Lamps on a circuit board must be seen from outside a controller's metal lid. Datum: the lid's inner face, at the controller's middle; y is up.

The lid is 2 mm thick there. It has six round windows, 3.1 mm across inside and 2.8 outside, at x = 11.4, from y = -25.9 to -1.4 at 4.9 pitch. Five upright windows, 1.9 x 2.8 inside, stand at x = 16, from y = -21.5 to -5.5 at 4 pitch. All narrow outward by 4 degrees a side.

The board lies 2 mm behind the lid's inner face, and its lamps need 1 mm of that. A lid screw's boss, 4.3 mm in radius, stands at (17.3, -29); the side wall is at x = 18.1. The windows must also keep dust out. The piece is glued in. 6,000 a year.

Eleven separate lenses would be eleven pieces to place, so one moulding fills all the windows. Polycarbonate is clear and tough enough for an outer face that gets knocked.

A 1 mm plate lies against the lid's inner face and leaves the lamps their 1 mm. Six round pegs, 2.7 mm at the root, and five flat ones of 1.5 x 2.4 mm reach into the windows. They taper by 4 degrees like these, so they go in easily and leave the mould easily. They are 1.8 mm high and end 0.2 mm below the lid's surface, out of reach of scratches.

The plate is cut back at one corner, round the screw's boss. It is parted at the plate's face against the lid and gated at its edge.

Since the plate joins all the pegs, some light can stray to the next window; that is to be tested.

CAD program (CadQuery, mm):

```python
"""Light guide. z = 0 is the lid's inner face, and z runs outward through the windows."""

import cadquery as cq

lamp_x, lamp_y, lamp_pitch, lamp_d = 11.4, -25.9, 4.9, 2.8
scale_x, scale_y, scale_pitch, scale_l, scale_w = 16, -13.5, 4, 2.5, 1.6
lamps = [(lamp_x, lamp_y + k * lamp_pitch) for k in range(6)]
levels = [(scale_x, scale_y + k * scale_pitch) for k in range(-2, 3)]

lid_t = 2
guide_t = 1

# A sketch plane parallel to the lid that faces inward with its v along -y.
inward = cq.Plane(origin=(0, 0, 0), xDir=(1, 0, 0), normal=(0, 0, -1))

x0, x1, y0, y1 = lamp_x - 2.4, scale_x + 1.5, lamp_y - 2.2, lamps[-1][1] + 2.2
plate = (
    cq.Workplane(inward)
    .polyline([
        (x0, -y1),
        (x1, -y1),
        (x1, -lamp_y - 1.7),
        (lamp_x + 3.6, -lamp_y - 1.7),
        (lamp_x + 1.9, -lamp_y),
        (lamp_x + 1, -y0),
        (x0, -y0),
    ])
    .close()
    .extrude(guide_t, taper=2)
)

lamp_pegs = (
    cq.Workplane("XY")
    .pushPoints(lamps)
    .circle((lamp_d - 0.1) / 2)
    .extrude(lid_t - 0.2, taper=4)
)

windows = (
    cq.Sketch()
    .push(levels)
    .rect(scale_w - 0.1, scale_l - 0.1)
    .reset()
    .vertices()
    .fillet(0.5)
)
level_pegs = cq.Workplane("XY").placeSketch(windows).extrude(lid_t - 0.2, taper=4)

result = plate.union(lamp_pegs).union(level_pegs)
```
